Needed 20 times a year, this lid closes the vacuum chamber of a plasma etcher, under full atmospheric pressure and with fluorine plasma inside. With its axis and seal face as datum, it lies on an O-ring of 298 bore and 5.3 cord in a rim of 330 outside diameter, and must hide an electrode of 180 diameter, parked from 6 to 14 mm above the seal face, under a gas plate of 150 × 8 with four M3 screws on 139. The top takes a gland with a 29 spigot and four M5 screws on 54, a hinge arm with four M6 screws at x ±11, y 120 and 150, two 25.4 plugs at (84, −50) and (−90, 74), an M10 switch at (−123, 18) and an M4 hose clip at (73, 124).

Electrode and gas plate together reach 22 mm above the seal face, so the underside has a recess 22 deep and 284 across. A rim 36 thick leaves 14 mm above it. The recess also takes out 11 kg, which the operator would otherwise lift.

Atmosphere presses with 0.101 × π/4 × 303² = 7.3 kN. The 14 mm floor sees about 15 MPa, and roughly twice that round its holes, so 304L has ample reserve. It also withstands the plasma and welds to fittings.

The lid is turned from a plasma-cut disc, because nearly every face is round. The outside is 336, which covers the rim by 3 mm all round, and the flat ring from 284 to 336 covers the seal.

The screw holes for gland, arm and clip are blind and 11 deep, leaving at least 3 mm, so none leaks. The plugs get clear holes of 26, and the switch a tapped hole right through. The upper edge has a 6 mm chamfer.

CAD program (build123d, mm):

```python
"""Lid."""

from math import cos, radians, sin
from build123d import *

def polar(r, angle):
    return r * cos(radians(angle)), r * sin(radians(angle))


def circle_of(d, n, start=0):
    return [polar(d / 2, start + 360 * k / n) for k in range(n)]


def corners(w, h, x=0, y=0):
    return [(x + i * w / 2, y + j * h / 2) for j in (-1, 1) for i in (-1, 1)]


LID_D, LID_T, LID_CHAMFER = 336, 36, 6
LID_RECESS_D = 284
LID_RECESS_H = 22
SHOWER_SCREWS = circle_of(139, 4, 45)
GLAND_SCREWS = circle_of(54, 4, 45)
GLAND_SPIGOT = 29
LID_PLUGS, LID_PLUG_HOLE, LID_SWITCH = [(84, -50), (-90, 74)], 26, (-123, 18)
HOSE_X = 90
HOSE_GRIP_Y = 124
ARM_SCREWS = corners(22, 30, 0, 135)
GRIP_SCREW = [(0, 17)]
ADD, CUT = Mode.ADD, Mode.SUBTRACT
MIDDLE = [(0, 0)]


def boss(d, z0, z1, spots=MIDDLE, on=Plane.XY, mode=ADD):
    with Locations(*[on.location * Pos(x, y, (z0 + z1) / 2) for x, y in spots]):
        Cylinder(d / 2, z1 - z0, mode=mode)


def drill(d, z0, z1, spots=MIDDLE, on=Plane.XY):
    boss(d, z0, z1, spots, on, CUT)


def turned(profile, mode=ADD):
    """A profile of (diameter, z), revolved about z."""
    with BuildSketch(Plane.XZ) as section:
        Polygon(*[(d / 2, z) for d, z in profile], align=None)
    revolve(section.sketch, Axis.Z, mode=mode)


with BuildPart() as lid:
    turned([(GLAND_SPIGOT, LID_RECESS_H), (LID_RECESS_D - 6, LID_RECESS_H), (LID_RECESS_D, LID_RECESS_H - 3), (LID_RECESS_D, 0), (LID_D, 0),
            (LID_D, LID_T - LID_CHAMFER), (LID_D - 2 * LID_CHAMFER, LID_T), (GLAND_SPIGOT, LID_T)])
    drill(LID_PLUG_HOLE, 0, LID_T, LID_PLUGS)  # baseplate holes for 1 inch feedthroughs
    drill(10, 0, LID_T, [LID_SWITCH])
    drill(5, LID_T - 11, LID_T, GLAND_SCREWS)
    drill(6, LID_T - 11, LID_T, ARM_SCREWS)
    drill(4, LID_T - 11, LID_T, [(HOSE_X - GRIP_SCREW[0][1], HOSE_GRIP_Y)])
    drill(3, LID_RECESS_H, LID_RECESS_H + 8, SHOWER_SCREWS)

result = lid.part
```
